This shaft drives one rear wheel of a low-speed electric vehicle from the differential, at up to 193 rpm and 315 N m. Distances are from the differential's centre. Its side gear has a splined bore, module 1 with 26 teeth, from 7 to 37 mm; the housing beyond it has a plain bore of 30.2 mm. An oil seal for a 30 mm shaft sits from 64.5 to 71.5 mm and is already in place when the shaft is pushed in from outside. The wheel hub has the same spline, with its inner end at 609 mm and its outer face at 665 mm, where an 18 mm high M20 x 1.5 lock nut clamps it. The hub's own bearings carry the wheel's weight. The inner end runs in gear oil. Make 400 a year.

Torque is the only real load, and a 30 mm bar suits both the seal and the 30.2 mm bore. I start from 42CrMo4 bar that is already heat-treated and ground, and leave the middle untouched, so the seal runs on the ground surface. Only the ends are turned, hobbed and threaded.

The splines are 28 mm across their tips, smaller than the seal, and a short cone leads the seal's lip up to the full bar. Next to each spline the shaft is necked to 23.4 mm, just under the tooth roots, so the hob runs out freely. That neck is the weakest section under torque: 16 x 315,000 / (π x 23.4³) = 125 MPa in shear, which is modest for this steel.

At 609 mm the bar's end forms a shoulder. The hub is clamped between it and the nut, which fixes the shaft lengthwise. The inner spline then floats in the side gear, with its tip at 9 mm.

The part in FreeCAD (millimetres):

```python
"""Half shaft."""

import math
import FreeCAD as App
import Part
from FreeCAD import Vector

Z = Vector(0, 0, 1)
FRONT_WHEEL_X, REAR_WHEEL_X = 575, 635
KNUCKLE_X = 535
KNUCKLE_T = 12
BACKLASH = 0.12
AXLE_SPLINE = (1, 26)
LEAD_IN = 0.8


def sin(degrees):
    return math.sin(math.radians(degrees))


def cos(degrees):
    return math.cos(math.radians(degrees))


def turned(profile):
    """Revolves corners (radius, z) about Z."""
    points = [Vector(r, 0, z) for r, z in profile]
    return Part.Face(Part.makePolygon(points + points[:1])).revolve(Vector(0, 0, 0), Z, 360)


def teeth_outline(module, count, z):
    """Involute teeth of 20 deg, one of them on +x."""
    pitch = module * count / 2
    base, root, tip = pitch * cos(20), pitch - 1.25 * module, pitch + module

    def involute(r):
        a = math.acos(min(1, base / r))
        return math.degrees(math.tan(a) - a)

    def half(r):
        return math.degrees((math.pi * module / 4 - BACKLASH / 2) / pitch) + involute(pitch) - involute(r)

    def point(r, angle):
        return Vector(r * cos(angle), r * sin(angle), z)

    start, edges = max(base, root), []
    flank = (start, start + 0.4 * (tip - start), tip)
    for middle in (360 * k / count for k in range(count)):
        rise = [point(r, middle - half(r)) for r in flank]
        fall = [point(r, middle + half(r)) for r in reversed(flank)]
        foot_1, foot_2 = point(root, middle - half(start)), point(root, middle + half(start))
        if root < start:
            edges.append(Part.makeLine(foot_1, rise[0]))
        edges.append(Part.Arc(*rise).toShape())
        edges.append(Part.makeLine(rise[-1], fall[0]))
        edges.append(Part.Arc(*fall).toShape())
        if root < start:
            edges.append(Part.makeLine(fall[-1], foot_2))
        edges.append(Part.makeLine(foot_2, point(root, middle + 360 / count - half(start))))
    return Part.Face(Part.Wire(edges))


def solid_of(profile):
    return turned([(0, profile[0][1]), *profile, (0, profile[-1][1])])


def cut_teeth(shape, module, count, z0, z1):
    teeth = teeth_outline(module, count, z0).extrude(Vector(0, 0, z1 - z0))
    gaps = Part.makeCylinder(module * (count / 2 + 2), z1 - z0, Vector(0, 0, z0)).cut(teeth)
    return shape.cut(gaps)


REAR_HUB_X = KNUCKLE_X + KNUCKLE_T + REAR_WHEEL_X - FRONT_WHEEL_X
HALF_SHAFT_D, SPLINE_RUNS = 30, [(9, 37), (REAR_HUB_X + 16, REAR_HUB_X + 56)]


def half_shaft_profile():
    """The thread at the outer end is M20 x 1.5. The inner spline is smaller than the seal, and a cone leads its lip up to the bar."""
    tip, neck, bar = AXLE_SPLINE[0] * (AXLE_SPLINE[1] / 2 + 1), 11.7, HALF_SHAFT_D / 2
    (a, b), (c, d) = SPLINE_RUNS
    return [(tip - LEAD_IN, a), (tip, a + LEAD_IN), (tip, b), (neck, b), (neck, b + 12), (tip, b + 12), (bar, b + 16),
            (bar, REAR_HUB_X + 2), (neck, REAR_HUB_X + 2), (neck, c), (tip, c), (tip, d), (8.8, d), (8.8, d + 4), (10, d + 4), (10, d + 22.5), (8.5, d + 24)]


part = solid_of(half_shaft_profile())
for run in SPLINE_RUNS:
    part = cut_teeth(part, *AXLE_SPLINE, *run)

result = part
Part.show(result)
```
